Each spindle of our winder runs in two 6001 bearings (12 × 28 × 8 mm). Something must hold their inner rings apart, so that the nut on the spindle can clamp rings and pulley into one stiff stack.

- Spindle: 12 mm ground, 1,000 rpm.
- Gap between the bearings' facing sides: 43 mm.
- Inner rings: 17 mm outside diameter at the face.
- Round the gap lies a fixed sleeve with a 24 mm bore.
- Clamping force from the nut: about 4 kN.

The spindle is steel and may warm by 30 K. The piece must touch nothing that stands still. There are two spindles in a machine, which makes 120 pieces a year.

This is a tube under 4 kN that turns with the spindle. Its length is the 43 mm gap. The two ends must come off square, because a wedge here would bend the spindle when the nut is tightened.

The outside is 16 mm. That bears on the inner ring only, 0.5 mm inside its edge, and leaves 4 mm to the fixed sleeve. The 12.2 mm bore slides over the ground spindle without scoring it. With 0.3 mm chamfers, the end face keeps 58 mm², so the nut presses it with 4,000 / 58 = 69 MPa.

That is moderate for stainless 303, which turns freely and needs no plating that could spoil the end faces. Aluminium would grow about 15 µm more than the steel spindle over 30 K and change the clamping. Stainless grows about 7 µm more.

It is turned, drilled and parted from bar. The parting tool can't be trusted to leave a square end, so the parted end is then faced and chamfered in a soft collet, parallel to the first within 0.01 mm.

The part in build123d (millimetres):

```python
"""Bearing spacer."""

from build123d import *

LEAD_IN = 0.5
RING_EDGE = 0.3
BEARING_SPACER = [(16, 43)], [(12.2, 43)]


def outline(corners):
    """A polygon; a third number rounds that corner."""
    with BuildSketch(mode=Mode.PRIVATE) as sketch:
        Polygon(*[c[:2] for c in corners], align=None)
        for c in corners:
            if len(c) > 2 and c[2]:
                fillet(sketch.vertices().sort_by_distance((c[0], c[1], 0))[0], c[2])
    return sketch.sketch


def contour(steps, inside=False, edge=LEAD_IN):
    """Radius and z along (diameter, length) steps, with the outside corners chamfered; two diameters make a taper."""
    sign, points, z = -1 if inside else 1, [], 0
    ends = [d if isinstance(d, tuple) else (d, d) for d, _ in steps]
    for k, ((first, last), (_, length)) in enumerate(zip(ends, steps)):
        c = min(edge, 0.3 * length) if first == last else 0
        opens = c and (k == 0 or sign * (first - ends[k - 1][1]) > 2.2 * c)
        closes = c and (k == len(steps) - 1 or sign * (last - ends[k + 1][0]) > 2.2 * c)
        points += [(first / 2 - sign * c, z), (first / 2, z + c)] if opens else [(first / 2, z)]
        z += length
        points += [(last / 2, z - c), (last / 2 - sign * c, z)] if closes else [(last / 2, z)]
    return [p for p, q in zip(points, [None] + points) if p != q]


def length_of(steps):
    return sum(length for _, length in steps)


def turned(steps, bore=None, edge=LEAD_IN, start=0):
    """Revolves outside steps, and those of a through bore, about z."""
    inner = contour(bore, True, min(edge, 0.4)) if bore else [(0, 0), (0, length_of(steps))]
    revolve(Plane.XZ * outline([(r, z + start) for r, z in contour(steps, edge=edge) + inner[::-1]]), Axis.Z)


sizes = BEARING_SPACER
edge = RING_EDGE

with BuildPart() as part:
    turned(*sizes, edge=edge)

result = part.part
```
